On the turntable of a heavy robot arm, a servo motor drives the slewing reducer through spur gears of module 5, and this housing holds them in grease; 30 are needed a year, for a foundry with dust and spray. With z up from the turntable's flat land (Ø744) and x outward from the slewing axis, a 98-tooth gear sits on the end of a Ø196 shaft at x = 0, 52-tooth idlers at x = 375 and 635 and a 20-tooth pinion at x = 815, all between z = 53 and 98; each idler's pin has a Ø40 × 40 spigot with its shoulder at z = 42, takes up to 9 kN sideways, and is steadied at its top by a flat lid at z = 110, which also carries the 94 kg motor. Beyond x = 665 there is room down to z = −75, and the motor's cables, Ø18 and Ø8, must run along one flank. The land has eight M12 threads on Ø330 for the case, the first at 22.5° from x, and round the shaft a Ø260 bore that the reducer closes below. Under the case it also has the counterbores, Ø33 and 22 deep, of the reducer's twenty M20 screws, on Ø480 at 144° and every 18° from there.

The case has to hold four gear centres in line, seal grease and carry the motor through its lid. At 30 a year a sand casting in ductile iron gives floor, walls and bosses in one piece.

The walls are 24 mm and follow the gears: about 15 mm off the large gear's tips, 10 off the pinion and 6 off the second idler, so little grease is needed. The floor is 20 mm, with a Ø220 hole for the shaft. Two bosses rise to z = 42 and are reamed right through, so that each spigot is pressed in over its full length.

Two Ø16 dowels on Ø430 place the case on the land. They stand at 135° and 315°, midway between M20 counterbores, which leaves 19 mm of land beside each hole. At 144° and 324°, in line with two counterbores, only 0.5 mm would be left, which is too thin a wall to ream and press a dowel against. The turntable's designer is asked for the two Ø16 holes in the land at the same angles, 22 mm deep.

Outside the turntable a sump drops to z = −36 under the pinion, with a drain plug at its lowest point. A 25 mm thick rim takes the lid's M8 screws and two dowels, which line up the lid's pin holes with the bosses. A ledge on each flank, from z = 22 to 58, leaves a slot under the lid where the cables lie.

CAD program (build123d, mm):

```python
"""Gear case."""

import math
from collections import namedtuple
from functools import cache
from build123d import *

DRAFT = 1.2  # degrees, on all castings
LEAD = 1  # lead-in chamfer of bores, spigots and shafts
Thread = namedtuple("Thread", "d pitch head socket clear sink")
M8 = Thread(8, 1.25, 13, 6, 9, 15)
M12 = Thread(12, 1.75, 18, 10, 13.5, 20)
M10_FINE, PORT_THREAD_L = Thread(10, 1, 14, 5, 0, 0), 12  # grease nipples DIN 71412 and drain plugs DIN 908
Dowel = namedtuple("Dowel", "d length")
SMALL_DOWEL = Dowel(10, 30)
DOWEL = Dowel(16, 40)
Screws = namedtuple("Screws", "thread length grip spots")  # grip: from under the head to the tapped face
Cut = namedtuple("Cut", "kind way at spots d depth thread outer", defaults=[None, None])  # goes into the face that looks along way
WAYS = {"+X": (1, 0, 0), "-X": (-1, 0, 0), "+Y": (0, 1, 0), "-Y": (0, -1, 0), "+Z": (0, 0, 1), "-Z": (0, 0, -1)}


def polar(radius, angle, about=(0, 0)):
    return about[0] + radius * math.cos(math.radians(angle)), about[1] + radius * math.sin(math.radians(angle))


def ring(circle, count, start=0.5, about=(0, 0)):
    """Evenly spaced spots on a bolt circle; start is the first one's place, in pitches."""
    return tuple(polar(circle / 2, 360 * (k + start) / count, about) for k in range(count))


def grid(us, vs):
    return tuple((u, v) for u in us for v in vs)


def face(way, at, spot=(0, 0)):
    """The plane that looks along way at that coordinate; spot gives the other two, in the order x, y, z."""
    if isinstance(way, Plane):
        return Plane(way.from_local_coords((*spot, at)), x_dir=way.x_dir, z_dir=way.z_dir)
    k = "XYZ".index(way[1])
    return Plane((*spot[:k], at, *spot[k:]), x_dir=(0, 1, 0) if way[1] == "X" else (1, 0, 0), z_dir=WAYS[way])


def tapped(way, at, screws, through=None, spots=None):
    depth = through or screws.length - screws.grip + 2 * screws.thread.pitch
    return Cut("tap through" if through else "tap", way, at, spots or screws.spots, screws.thread.d, depth, screws.thread)


def drilled(way, at, screws, depth, spots=None):
    return Cut("drill", way, at, spots or screws.spots, screws.thread.clear, depth)


def sunk(way, at, screws, depth):
    return Cut("sink", way, at, screws.spots, screws.thread.sink, depth)


def reamed(way, at, d, depth, spots):
    return Cut("ream", way, at, spots, d, depth)


def port(way, at, spot, depth):
    """A tapped hole for a grease nipple or a drain plug; in a deep one, only the mouth is tapped."""
    return Cut("port" if depth > 3 * PORT_THREAD_L else "tap through", way, at, (spot,), M10_FINE.d, depth, M10_FINE)


def belt(*circles, grow=0):
    """The outline that wraps circles (x, y, r) anticlockwise; a negative r is a hollow arc."""
    circles = [(Vector(x, y), r + grow) for x, y, r in circles]
    normals = []
    for (a, ra), (b, rb) in zip(circles, circles[1:] + circles[:1]):
        normals.append(math.atan2((b - a).Y, (b - a).X) - math.acos((ra - rb) / (b - a).length))
    edges = []
    for k, (centre, r) in enumerate(circles):
        sweep = (normals[k] - normals[k - 1]) % math.tau if r > 0 else -((normals[k - 1] - normals[k]) % math.tau)
        arc = [centre + Vector(*polar(r, math.degrees(normals[k - 1] + sweep * f))) for f in (0, 0.5, 1)]
        ahead, r_ahead = circles[(k + 1) % len(circles)]
        edges += [Edge.make_three_point_arc(*arc), Edge.make_line(arc[2], ahead + Vector(*polar(r_ahead, math.degrees(normals[k]))))]
    return Face(Wire(edges))


def outline(*corners):
    """A polygon through (x, y) or (x, y, corner radius), facing +z; a negative radius is a bevel in that round's place"""
    if sum(a[0] * b[1] - a[1] * b[0] for a, b in zip(corners, corners[1:] + corners[:1])) < 0:
        corners = corners[::-1]
    points, edges, ends = [Vector(*c[:2]) for c in corners], [], []
    for k, corner in enumerate(corners):
        p, r = points[k], corner[2] if len(corner) > 2 else 0
        back, ahead = (points[k - 1] - p).normalized(), (points[(k + 1) % len(points)] - p).normalized()
        half = math.radians(back.get_angle(ahead)) / 2
        ends.append((p + back * abs(r) / math.tan(half), p + ahead * abs(r) / math.tan(half)))
        if r < 0:
            edges.append(Edge.make_line(*ends[k]))
        elif r:
            edges.append(Edge.make_three_point_arc(ends[k][0], p + (back + ahead).normalized() * (r / math.sin(half) - r), ends[k][1]))
    edges += [Edge.make_line(a[1], b[0]) for a, b in zip(ends, ends[1:] + ends[:1])]
    shape = Face(Wire(edges))
    return shape if shape.normal_at().Z > 0 else -shape


def both_sides(half):
    """An outline that is symmetric about the x axis."""
    return (*half, *((u, -v, *r) for u, v, *r in half[::-1]))


def lathed(*profile, way="+Z", spot=(0, 0), mode=Mode.ADD):
    """Revolves the profile of (radius, coordinate along the axis[, corner radius]) about an axis through spot."""
    axis = face("+" + way[1], 0, spot)
    revolve(axis * (Plane.XZ * outline(*profile)), Axis(axis.origin, axis.z_dir), mode=mode)


def machine(*cuts):
    """Cuts holes and seats. A blind thread has its tap drill three pitches deeper; a seat or reamed hole has a lead-in; a grease way ends in the drill's point."""
    tools = []
    for cut in cuts:
        r, depth = cut.d / 2, cut.depth
        if cut.kind in ("tap", "port"):
            core, (tap, drill) = (cut.d - cut.thread.pitch) / 2, (depth, depth + 3 * cut.thread.pitch) if cut.kind == "tap" else (PORT_THREAD_L, depth)
            profile = [(r, 0), (r, -tap), (core, -tap), (core, -drill), (0, -drill)]
        elif cut.kind in ("seat", "ream"):
            lead = LEAD if cut.kind == "seat" else LEAD / 2
            profile = [(r + lead, 0), (r, -lead), (r, -depth), (0, -depth)]
        elif cut.kind == "countersink":
            profile = [(cut.outer / 2, 0), (r, r - cut.outer / 2), (r, -depth), (0, -depth)]
        elif cut.kind == "spigot":
            profile = [(r - LEAD, 0), (r, -LEAD), (r, -depth), (cut.outer / 2, -depth), (cut.outer / 2, 0)]
        else:
            profile = [(r, 0), (r, -depth), (0, -depth - 0.6 * r * (cut.kind == "way"))]
        tool = Solid.revolve(Plane.XZ * outline(*[(0, 0)] * (cut.kind != "spigot"), *profile), 360, Axis.Z)
        tools += [face(cut.way, cut.at, spot) * tool for spot in cut.spots]
    if tools:
        add(tools, mode=Mode.SUBTRACT)


SWING_MOTOR_R = 815
CASE_H, CASE_FLOOR, LID_T, SUMP_R, SUMP_H = 110, 20, 25, 90, 36
IDLERS_X = (375, 635)
CASE_RIM_T = 25
CASE_RIM = ((0, 0, 296), (SWING_MOTOR_R, 0, 134))
LEDGE, LEDGE_Z = ((140, 254), (696, 204, 20), (696, 60)), (22, 58)  # half its plan, and its two faces: along each flank a ledge and the lid stand out, and the motor's cables lie between them, in the slot at +y
CASE = ((0, 0, 290), (IDLERS_X[1], 0, 166), (SWING_MOTOR_R, 0, SUMP_R), (IDLERS_X[1], 0, 166))
IDLER_BOSS_Z, IDLER_BOSS_R = 42, 44  # top of the idlers' bosses, and their radius there
SWING_SPIGOT = (40, 40)
CASE_SCREWS = Screws(M12, 35, CASE_FLOOR - 3, ring(330, 8))
CASE_DOWELS = ring(430, 2, 0.75)  # midway between the counterbores of the reducer's screws, in the land below
LID_SCREWS = Screws(M8, 40, LID_T, (*(polar(277, angle) for angle in (100, 140, 180, 220, 260)),
                                    *((x, way * (282 - 0.2 * x)) for x in (110, 290, 470, 650, 735) for way in (-1, 1)),
                                    *(polar(121, angle, (SWING_MOTOR_R, 0)) for angle in (-45, 45))))
LID_DOWELS = ((560, 174), polar(281, 200))


@cache
def gear_case_skin():
    with BuildPart() as case:
        extrude(face("-Z", CASE_H) * belt(*CASE_RIM), CASE_RIM_T, taper=DRAFT)
        extrude(face("-Z", CASE_H - 10) * belt(*CASE), CASE_H - 10, taper=DRAFT)
        extrude(face("-Z", LEDGE_Z[1]) * outline(*both_sides(LEDGE)), LEDGE_Z[1] - LEDGE_Z[0], taper=DRAFT)
        lathed((0, -SUMP_H), (SUMP_R - 6, -SUMP_H, 8), (SUMP_R - 4, 10), (0, 10), spot=(SWING_MOTOR_R, 0))
    return case.part


def dowelled(way, at, spots, size=DOWEL):
    return reamed(way, at, size.d, size.length / 2 + 2, spots)


@cache
def gear_case_room():
    with BuildPart() as room:
        extrude(face("-Z", CASE_H + 1) * belt(*CASE, grow=-24), CASE_H + 1 - CASE_FLOOR, taper=DRAFT)
        lathed((0, -SUMP_H + 16), (SUMP_R - 30, -SUMP_H + 16, -8), (SUMP_R - 28, 40), (0, 40), spot=(SWING_MOTOR_R, 0))
        lathed((0, -30), (110, -30), (110, 40), (0, 40))
        for x in IDLERS_X:
            lathed((0, 0), (IDLER_BOSS_R + 6, 0), (IDLER_BOSS_R, IDLER_BOSS_Z), (0, IDLER_BOSS_Z), spot=(x, 0), mode=Mode.SUBTRACT)
    return room.part


IDLERS_AT, SWING_MOTOR_AT = grid(IDLERS_X, (0,)), ((SWING_MOTOR_R, 0),)
GEAR_CASE_CUTS = (tapped("+Z", CASE_H, LID_SCREWS), dowelled("+Z", CASE_H, LID_DOWELS, SMALL_DOWEL), reamed("+Z", IDLER_BOSS_Z, SWING_SPIGOT[0], IDLER_BOSS_Z, IDLERS_AT),
                  sunk("+Z", CASE_FLOOR, CASE_SCREWS, CASE_FLOOR - CASE_SCREWS.grip), drilled("+Z", CASE_SCREWS.grip, CASE_SCREWS, CASE_SCREWS.grip),
                  reamed("-Z", 0, DOWEL.d, CASE_FLOOR, CASE_DOWELS), port("-Z", -SUMP_H, SWING_MOTOR_AT[0], 16))


@cache
def make_gear_case():
    with BuildPart() as case:
        add(gear_case_skin())
        add(gear_case_room(), mode=Mode.SUBTRACT)
        machine(*GEAR_CASE_CUTS)
    return case.part


result = make_gear_case()
```
